In each of a robot hand's six linear actuators, a turning steel screw, Tr 2.5 × 0.55, has to become a straight push of 210 N, 260 N at peak, over 10 mm. Let z start at the rear face of the moving part. The screw's end lies at z 14.4 when retracted and at z 4.4 when extended. The rear runs between two walls 5.4 mm apart, in four actuators also in a 6.26 mm bore; the walls must stop it from turning against 70 N mm; the front passes through a 5 mm bush. An end fitting with a 2.78 mm spigot, 4.2 mm long, is held by a 1.2 mm cross pin 2 mm behind the front face. Some fittings point one way, others at 90° to it. In the four actuators with the bore, the fitting pushes a link that is pinned 3.3 mm in front of the front face. At full stroke this link leans by 11.6°, which puts up to 53 N across the rod, and the bush's mouth then lies at z 10. A position sensor's carrier sits on one side at z 2.2, on a 0.95 mm peg. Greased, indoors; 6,000 a year.

Nut and rod are one piece, so no joint between them can loosen. Phosphor bronze runs well on hardened steel; it is turned, and the rod gets a nickel coat.

The rear 4.4 mm is a 5.3 mm square with corners left round at 6.2 mm. The corners guide it in the bore. Two flats lie between the walls and take the torque with about 70 / 3.2 = 22 N.

The thread is 7.5 mm long. At full stroke only about 4.1 mm of it is engaged, and 260 N press on it with some 18 MPa, so wear there needs testing. Beyond the thread the bore opens to 2.8 mm for screw and spigot. They need 14.4 + 4.2 mm, which sets the length at 19 mm.

The front is 4.96 mm across. Two crossed 1.2 mm holes let the same rod take either fitting, and leave 8 mm² of metal: 33 MPa at peak from the push alone. The 53 N across the rod bend it most at the bush's mouth: 53 × 12.3 = 650 N mm on a section modulus of 10.8 mm³ make 60 MPa, or 80 MPa with the push. Hard phosphor bronze yields at over 300 MPa. A small blind hole in one flat takes the sensor's peg.

CAD program (CadQuery, mm):

```python
"""Push rod."""

import cadquery as cq

LEAD_IN = 0.3
ROD_D = 4.96
ROD_LENGTH = 19
NUT_D = 6.2
NUT_FLATS = 5.3
NUT_LENGTH = 4.4
NUT_THREAD = 7.5
ROD_HOLE = 2.8
ROD_PIN_D = 1.2
ROD_PIN_BACK = 2
SCREW_D = 2.5
CARRIER_Z = (0.4, 4)
PEG_D = 1
PEG_L = 0.8

rod = cq.Workplane("XY").circle(ROD_D / 2).extrude(ROD_LENGTH).faces(">Z").edges().chamfer(LEAD_IN)
nut = (
    cq.Workplane("XY")
    .circle(NUT_D / 2)
    .extrude(NUT_LENGTH)
    .intersect(cq.Workplane("XY").rect(NUT_FLATS, NUT_FLATS).extrude(NUT_LENGTH))  # the flats keep it from turning
)
part = (
    rod.union(nut)
    .faces(">Z")
    .workplane(origin=(0, 0, ROD_LENGTH))
    .cboreHole(SCREW_D, ROD_HOLE, ROD_LENGTH - NUT_THREAD)
)

# the peg's hole, with the drill's cone beyond its end
peg_end = NUT_FLATS / 2 - PEG_L
peg_hole = (
    cq.Workplane("XY", origin=(0, 0, sum(CARRIER_Z) / 2))
    .polyline([(0, NUT_FLATS / 2), (PEG_D / 2, NUT_FLATS / 2), (PEG_D / 2, peg_end), (0, peg_end - 0.3 * PEG_D)])
    .close()
    .revolve(360, (0, 0), (0, 1))
)
part = part.cut(peg_hole)

for plane in ("YZ", "XZ"):  # two crossed holes: the pin holds a fitting one way, or at 90° to it
    pin = cq.Workplane(plane, origin=(0, 0, ROD_LENGTH - ROD_PIN_BACK)).circle(ROD_PIN_D / 2).extrude(3, both=True)
    part = part.cut(pin)

result = part
```
